Sixteen 20 mm balls lock a robot to its tool, and this cage guides them and carries their pull, at most 4.4 kN on one ball and 60 kN together. From the coupling face, ball centres lie 22 down and move between radius 60.3 and 66.2; they must not fall out when no tool is there. A cam 112.7 across slides inside. Outside, the cage enters a ring with a 143 throat, 1.5 off centre at worst, and has 60 of depth. Above the face it fits a 170 bore, 14 deep, with twelve M8 threads on circle 154, and shuts in a gland whose 136.96 rim is 4 thick and whose hub is 114. Make 300 a year.

The balls roll and press on the hole walls at every change, so the cage is D2 tool steel: turned from tube, ball holes drilled on an indexer, hardened to 58 HRC, seats ground, then nickel plated.

The wall runs from 115 to 140, clear of cam and ring: the changer's alignment pins bring the cage within 0.6 of centre before its full 140 reaches the throat, which leaves 0.9 there. Sixteen 20.2 holes leave 2.3 between them at the bore and about 60 mm² per web, so 4.4 kN gives 73 MPa. Each hole is drilled from inside and stops at radius 68.6; a 19.6 mouth leaves a lip that stops the ball at radius 66.6, just beyond its working travel.

Below the balls the outside tapers from 140 to 128, which leads the cage into the ring. The flange is 14 thick, with M8 heads sunk so that none stands out of the coupling face. Its 137 recess holds the gland's rim with 0.1 to spare, so the flange seats on the body.

The model, in CadQuery:

```python
"""Ball cage."""

import cadquery as cq

CLEAR = {4: 4.5, 5: 5.5, 6: 6.6, 8: 8.6, 10: 11}
SINK = {5: 10, 6: 11, 8: 13.6, 10: 17.5}
SUNK = 0.5  # heads lie this far under their face
FIT = 0.04
PLAY = 0.1
EDGE = 0.5
CAGE_D, CAGE_BORE, CAGE_L, CAGE_LAND, CAGE_NOSE, CAGE_ROUND, NOSE_ROUND = 140, 115, 52.5, 35, 128, 2, 4
CAGE_FLANGE, CAGE_CIRCLE, CAGE_ANGLES, CAGE_M = 170, 154, range(15, 360, 30), 8
CAGE_TOP = 14
GLAND_D = 137
GLAND_RIM = 4
BALL_D, BALL_DROP, BALL_MOUTH, BALL_HOLE, BALL_LIP = 20, 22, 19.6, 20.2, 68.6
BALL_ANGLES = [7.5 + 22.5 * i for i in range(16)]
FLOOR_Z = CAGE_TOP - PLAY  # the cage seats on the body, not on the gland


def rims(*places):
    """Test for the circular edges at (diameter, z)."""
    return lambda e: e.geomType() == "CIRCLE" and any(
        abs(2 * e.radius() - d) < 0.01 and abs(e.Center().z - z) < 0.01 for d, z in places
    )


def bolts(d, z, height):
    """Cylinders on the bolt circle, from z."""
    return (
        cq.Workplane("XY", origin=(0, 0, z))
        .polarArray(CAGE_CIRCLE / 2, CAGE_ANGLES[0], 360, len(CAGE_ANGLES))
        .circle(d / 2)
        .extrude(height)
    )


flange = CAGE_FLANGE - FIT
cage = (
    cq.Workplane("XZ")
    .polyline([
        (CAGE_BORE / 2, -CAGE_L),
        (CAGE_NOSE / 2, -CAGE_L),
        (CAGE_D / 2, -CAGE_LAND),
        (CAGE_D / 2, 0),
        (flange / 2, 0),
        (flange / 2, CAGE_TOP),
        (GLAND_D / 2, CAGE_TOP),
        (GLAND_D / 2, FLOOR_Z - GLAND_RIM),
        (CAGE_BORE / 2, FLOOR_Z - GLAND_RIM),
    ])
    .close()
    .revolve(360, (0, 0, 0), (0, 1, 0))
)
cage = cage.edges().filter(rims((CAGE_NOSE, -CAGE_L))).fillet(NOSE_ROUND)
cage = cage.edges().filter(rims((CAGE_D, 0))).fillet(CAGE_ROUND)
cage = cage.edges().filter(rims((GLAND_D, FLOOR_Z - GLAND_RIM))).fillet(EDGE)
cage = cage.edges().filter(rims((flange, CAGE_TOP), (CAGE_BORE, -CAGE_L))).chamfer(EDGE)

cage = cage.cut(bolts(SINK[CAGE_M], CAGE_M + SUNK, -CAGE_L))
cage = cage.cut(bolts(CLEAR[CAGE_M], 0, CAGE_TOP))

# each ball hole narrows to a lip that keeps its ball in
ball_hole = (
    cq.Workplane("YZ", origin=(BALL_LIP, 0, -BALL_DROP))
    .circle(BALL_HOLE / 2)
    .extrude(-BALL_D * 0.75)
)
ball_mouth = (
    cq.Workplane("YZ", origin=(CAGE_FLANGE / 2, 0, -BALL_DROP))
    .circle(BALL_MOUTH / 2)
    .extrude(-BALL_D)
)
for a in BALL_ANGLES:
    cage = cage.cut(ball_hole.rotate((0, 0, 0), (0, 0, 1), a))
    cage = cage.cut(ball_mouth.rotate((0, 0, 0), (0, 0, 1), a))

result = cage
```
